This wheel drives a rubber track on a 163 kg field robot, ten track pitches of 69 mm to a turn, with the belt's inner face at 103 mm radius. The track has two rows of lugs 28 mm apart, 26 high, 14 long and 10 wide at the top, with flanks at 32 degrees. A steel hub comes from the inboard side: its 92 mm flange faces outward 2 mm outboard of the wheel's mid-plane, with a 39.94 mm pilot 12 long and four M10 threads on a 72 mm circle. Peak torque is 108 N m both ways, in grit and water, and we need 200 a year.

PA6 is tough, quiet on rubber and needs no coating. The blank is turned and the ten gaps are milled, which is cheaper than a mould for 200.

The gaps are cut from both faces and leave a 24 mm disc in the middle, which runs between the lug rows and guides the track. The tooth flanks have the lugs' 32 degrees and 1.5 mm of play. The round roots go down to 72 mm radius, 5 below the lug tips, so the lugs bear on their flanks.

Peak pull is 108 / 0.1098 = 983 N. Even on a single tooth, 28 mm wide over both rows and about 18 thick, it bends it with some 10 MPa.

The 12 mm web sits on the flange between two dishes. Its bolt holes are 14 mm, for steel sleeves that keep the bolts' clamping off the nylon. Each sleeve then pushes with 750 N, or 4.5 MPa.

CAD program (CadQuery, mm):

```python
"""Sprocket."""

import math
import cadquery as cq

TEETH = 10
BELT_IN, BELT_OUT = 103, 113  # radii of its faces round the wheels
LUG_H = 26
LUG_TIP = 14
LUG_FLANK = 32
WHEEL_D = 2 * BELT_IN - 0.4
SPROCKET_W, SPROCKET_WEB, DISH_D, DISH_DEEP = 52, 12, 100, 12
BACK_DISH_D = 124
FLANK_PLAY, ROOT_D, ROOT_R = 1.5, 144, 19  # a tooth's flank lies flat on a lug's, close to its foot; the round root stays clear of its tip
HUB_PCD = 72
HUB_BOLTS = 4
LIMITER_D = 14
HUB_PILOT = 40
RIM_W = 24
LEAD_IN = 0.5


def tan(degrees):
    return math.tan(math.radians(degrees))


def lug_flank(r):
    """Half a lug's length along the track, r from the wheel's axis."""
    return LUG_TIP / 2 + (r - BELT_IN + LUG_H) * tan(LUG_FLANK)


def tooth_gap():
    """The gap about +x: the centre of its round root, and two points of a flank, inside that root and outside the rim."""
    centre = ROOT_D / 2 + ROOT_R
    return (centre, 0), *((r, lug_flank(r) + FLANK_PLAY) for r in (centre, BELT_OUT))


face, floor = SPROCKET_W / 2, SPROCKET_W / 2 - DISH_DEEP
seat = floor - SPROCKET_WEB
centre, low, high = tooth_gap()

sprocket = (
    cq.Workplane("XZ")
    .polyline([
        (HUB_PILOT / 2, floor),
        (HUB_PILOT / 2, seat + LEAD_IN),
        (HUB_PILOT / 2 + LEAD_IN, seat),
        (BACK_DISH_D / 2, seat),
        (BACK_DISH_D / 2, -face + 1),
        (BACK_DISH_D / 2 + 1, -face),
        (WHEEL_D / 2, -face),
        (WHEEL_D / 2, face),
        (DISH_D / 2 + 2, face),
        (DISH_D / 2, face - 2),
        (DISH_D / 2, floor),
    ])
    .close()
    .revolve(360, (0, 0, 0), (0, 1, 0))
)

# the disc between the two rows of teeth guides the track
rim = cq.Workplane("XY", origin=(0, 0, RIM_W / 2))
one_gap = (
    rim.polyline([(low[0], -low[1]), (high[0], -high[1]), high, low])
    .close()
    .extrude(SPROCKET_W)
    .union(rim.pushPoints([centre]).circle(ROOT_R).extrude(SPROCKET_W))
)
other_gap = one_gap.mirror("XY")
for k in range(TEETH):
    for gap in (one_gap, other_gap):
        sprocket = sprocket.cut(gap.rotate((0, 0, 0), (0, 0, 1), 360 * k / TEETH))

hub_holes = (
    cq.Workplane("XY")
    .polarArray(HUB_PCD / 2, 45, 360, HUB_BOLTS)
    .circle(LIMITER_D / 2)
    .extrude(face)
)

result = sprocket.cut(hub_holes)
```
